- Closes a reusable glass laboratory bottle by hand, liquid-tight without a separate liner.
- All heights from the bottle's flat rim.
- Neck: GL45 round thread, 45 mm, one start, 4 mm pitch, from 5 to 17.5 mm below the rim. A collar 48.5 mm across begins 23 mm below.
- Mouth: bore 30 ± 0.2 mm with a 1.2 mm entry radius; the rim is flat from 32.4 to 36.3 mm diameter.
- A plastic pouring ring round the mouth is 41 mm across and stands 0.8 mm above the rim; don't touch it.
- At most 4 N m to open or close.
- Loosened by up to one turn, it must vent steam and keep at least one turn of thread engaged.
- 121 °C steam when loosened, -40 °C when shut; ethanol, dilute bleach.
- Room above the rim: 15 mm.
- Yearly need: 500,000.

With no liner allowed, the cap has to seal with its own spring. It is injection moulded in PP, which bears the steam, on a core that unscrews from the thread.

A plug 5 mm long and 0.7 mm thick just above its tapered tip hangs from the 2 mm roof. At 30.4 mm across it is squeezed by 0.2 mm a side. Held to ±0.1 mm on the diameter, it is still squeezed by 0.05 mm in the largest bore. A 20° lead-in starts it. Outside the plug, a 1 mm rib lands on the rim as stop and second seal. At -40 °C the plug shrinks by about 0.09 mm a side, so in the largest bores it comes free and leaves the sealing to the rib, which the shrinking skirt pulls down harder. Leak-test such a pair with ethanol at -40 °C before release.

Three quarters of a turn lifts the plug's tip level with the rim, with 1.75 of the 2.5 engaged turns left.

The ceiling sits 2 mm above the rim, 1.2 mm clear of the pouring ring. The skirt's plain 46 mm mouth centres the cap on the neck before the thread reaches that ring.

Forty flutes, 0.6 mm deep, give grip. They lean with the 1° draft and run out at the top, so the mould opens straight.

The part in build123d (millimetres):

```python
"""Cap, with its open end down at z = 0. The bottle's rim comes at z = 21.6 when shut."""

import math
from build123d import *

THREAD_D = 45
BORE = 30  # GL45 mouth
RIM_D = 34.5  # middle of the flat rim
LIP_D = 38  # the bottle's glass lip; the roots to be rounded lie within it
CAP_DEPTH = 23.6  # GL45 cap
ROOF = 2
CAP_H = CAP_DEPTH + ROOF
BAND_D = 53.5
BAND_H = 6
GRIP_D = 51
TOP_R = 1.5
EDGE_R = 0.4
FLUTES = 40
FLUTE_R = 2.6
FLUTE_DEPTH = 0.6
DRAFT = 1  # degrees
SKIRT_BORE = 46  # centres the cap on the neck before its thread passes the pouring edge
SKIRT_H = 6.6  # plain, below the thread
HEADROOM = 2  # from the rim to the ceiling, when shut
PLUG_H = 5
PLUG_WALL = 0.7
PLUG_LEAD = 1.1  # length of its lead-in
PLUG_SLOPE = 20  # degrees off the axis
SQUEEZE = 0.2  # a side, by which the bore bends the plug in
RIB_W = 1
SEAT = 0.13  # the rim springs rib and roof up by this when tight
ROOT_R = 0.5


def half_section(points):
    """A sketch in the XZ plane through the points, with their corners rounded."""
    with BuildSketch(Plane.XZ) as section:
        with BuildLine():
            Polyline([p[:2] for p in points], close=True)
        make_face()
        for r, z, radius in (p for p in points if len(p) == 3):
            fillet(section.vertices().sort_by_distance((r, z, 0))[0], radius)
    return section.sketch


lean = math.tan(math.radians(DRAFT))
plug, tip = BORE / 2 + SQUEEZE, CAP_DEPTH - PLUG_H
rib = CAP_DEPTH - HEADROOM - SEAT
with BuildPart() as cap:
    # Grip and roof round a GL45 cap thread, which runs up to the roof
    revolve(half_section([
        (THREAD_D / 2, BAND_H), (GRIP_D / 2, BAND_H), (GRIP_D / 2 - (CAP_H - BAND_H) * lean, CAP_H, TOP_R),
        (0, CAP_H), (0, CAP_DEPTH), (THREAD_D / 2, CAP_DEPTH, ROOF / 2)]), Axis.Z)
    # Flutes, leaning with the grip's draft
    with PolarLocations(GRIP_D / 2 - FLUTE_DEPTH + FLUTE_R, FLUTES, 180 / FLUTES):
        with Locations((0, 0, BAND_H)):
            Cylinder(FLUTE_R, 2 * CAP_H, rotation=(0, -DRAFT, 0), mode=Mode.SUBTRACT)
    # Band, and the lead-in to the thread
    revolve(half_section([
        (SKIRT_BORE / 2, 0, EDGE_R), (BAND_D / 2, 0), (BAND_D / 2 - BAND_H * lean, BAND_H, EDGE_R),
        (SKIRT_BORE / 2 - BAND_H * lean, BAND_H)]), Axis.Z)
    revolve(half_section([
        (0, BAND_H), (SKIRT_BORE / 2 - BAND_H * lean, BAND_H), (THREAD_D / 2, SKIRT_H), (0, SKIRT_H)]), Axis.Z, mode=Mode.SUBTRACT)
    # Plug
    revolve(half_section([
        (plug - PLUG_WALL - PLUG_H * lean, CAP_DEPTH), (plug - PLUG_WALL, tip),
        (plug - PLUG_LEAD * math.tan(math.radians(PLUG_SLOPE)), tip), (plug, tip + PLUG_LEAD, 1),
        (plug + (PLUG_H - PLUG_LEAD) * lean, CAP_DEPTH)]), Axis.Z)
    # Stop rib
    inner, outer = (RIM_D - RIB_W) / 2, (RIM_D + RIB_W) / 2
    revolve(half_section([
        (inner - HEADROOM * lean, CAP_DEPTH), (inner, rib, 0.2), (outer, rib, 0.2), (outer + HEADROOM * lean, CAP_DEPTH)]), Axis.Z)
    # Their roots
    roots = cap.edges().filter_by(GeomType.CIRCLE).filter_by_position(Axis.Z, CAP_DEPTH - 0.01, CAP_DEPTH + 0.01)
    fillet([edge for edge in roots if edge.radius < LIP_D / 2], ROOT_R)

result = cap.part
```
